In a battery bay for three AAA cells in series, this part joins the plus of one cell to the minus of the next. Each bay has two, so we need 100,000 a year.

Datum: the bay's end wall and its floor. The two cells lie side by side, 10.7 mm apart, with their axes 5.3 mm above the floor. They are 43.3 to 44.5 mm long; the longest leaves 2.8 mm between its end and the wall, the shortest 3.4. Both ends of every cell are sprung.

The part stands against the wall in a plastic slot 19.42 mm wide at the floor and 0.4 mm thick, open at the top. It must stay there when cells are changed. The lid lies 11 mm above the floor. At the plus end a rib 3 mm high stands in front of the wall. Current is 0.15 A, in damp air, from −10 to 50 °C.

Contact force has to last through many cell changes, so the part is spring steel strip, 0.2 mm thick, stamped, folded and nickel-plated against damp.

A plate 19.5 mm wide is 0.08 wider than its slot. A small tooth on each edge stands out another 0.3 mm and bites in the plastic, so the plate needs no other fixing.

A leaf 4.5 mm wide faces each cell. It folds over at the top, 0.4 mm under the lid, through 162° at 0.8 mm inside radius, four times the thickness. From there it leans 18° away from the wall, and its tip reaches 3.65 mm out. The longest cell pushes it back by 0.8 mm, and the shortest still by 0.2. The tip ends 4.7 mm above the floor, clear of the rib and within the cell's nub.

The model, in FreeCAD:

```python
"""Bridge. The bay's end wall is x = 0, and y = 0 is the plate's middle. z runs downward: the bay's floor lies at z = BAY_Z, and the fold, at the top, has the lowest z."""

import math

import FreeCAD as App
import Part
from FreeCAD import Vector

BAY_Z = 31.3
CELL_PITCH = 10.7
CELL_Z = 26
STRIP, FOLD, FOLD_R, FOLD_Z, LEAF, CONTACT_W = 0.2, 162, 0.8, 21.7, (4.5, 5.5), 8.8  # contacts
TOOTH = (0.3, 1.5)


def contact_plate(cells, leaf_end):
    half = (CONTACT_W + (cells - 1) * CELL_PITCH) / 2
    bottom = FOLD_Z + 1
    plate = Part.makeBox(STRIP, 2 * half, BAY_Z - bottom, Vector(0, -half, bottom))
    leaves = []
    for i in range(cells):
        y = (i - (cells - 1) / 2) * CELL_PITCH
        leaves.append(Part.makeBox(STRIP, LEAF[0], CELL_Z - leaf_end, Vector(0, y - LEAF[0] / 2, leaf_end)))
    plate = plate.multiFuse(leaves).removeSplitter()
    corners = [
        e for e in plate.Edges
        if e.BoundBox.XLength > STRIP / 2 and e.CenterOfMass.z > FOLD_Z + 0.5
    ]
    plate = plate.makeFillet(0.3, corners)
    for side in (-1, 1):
        tooth = [
            Vector(0, side * half, CELL_Z),
            Vector(0, side * (half + TOOTH[0]), CELL_Z),
            Vector(0, side * half, CELL_Z + TOOTH[1]),
        ]
        face = Part.Face(Part.makePolygon(tooth + tooth[:1]))
        plate = plate.fuse(face.extrude(Vector(STRIP, 0, 0)))
    return plate


def on_fold(r, angle):
    """A point of the fold, by its radius and the angle turned from the plate."""
    a = math.radians(angle)
    return Vector(STRIP + FOLD_R - r * math.cos(a), 0, FOLD_Z - r * math.sin(a))


cells = 2

outer = [on_fold(FOLD_R + STRIP, a) for a in (0, FOLD / 2, FOLD)]
inner = [on_fold(FOLD_R, a) for a in (FOLD, FOLD / 2, 0)]
a = math.radians(FOLD - 90)
along = Vector(math.cos(a), 0, math.sin(a)) * LEAF[1]
profile = Part.Wire([
    Part.Arc(*outer).toShape(),
    Part.makeLine(outer[2], outer[2] + along),
    Part.makeLine(outer[2] + along, inner[0] + along),
    Part.makeLine(inner[0] + along, inner[0]),
    Part.Arc(*inner).toShape(),
    Part.makeLine(inner[2], outer[0]),
])
leaf = Part.Face(profile).extrude(Vector(0, LEAF[0], 0))

contact = contact_plate(cells, FOLD_Z)
for i in range(cells):
    y = (i - (cells - 1) / 2) * CELL_PITCH
    contact = contact.fuse(leaf.translated(Vector(0, y - LEAF[0] / 2, 0)))

result = contact.removeSplitter()
Part.show(result)
```
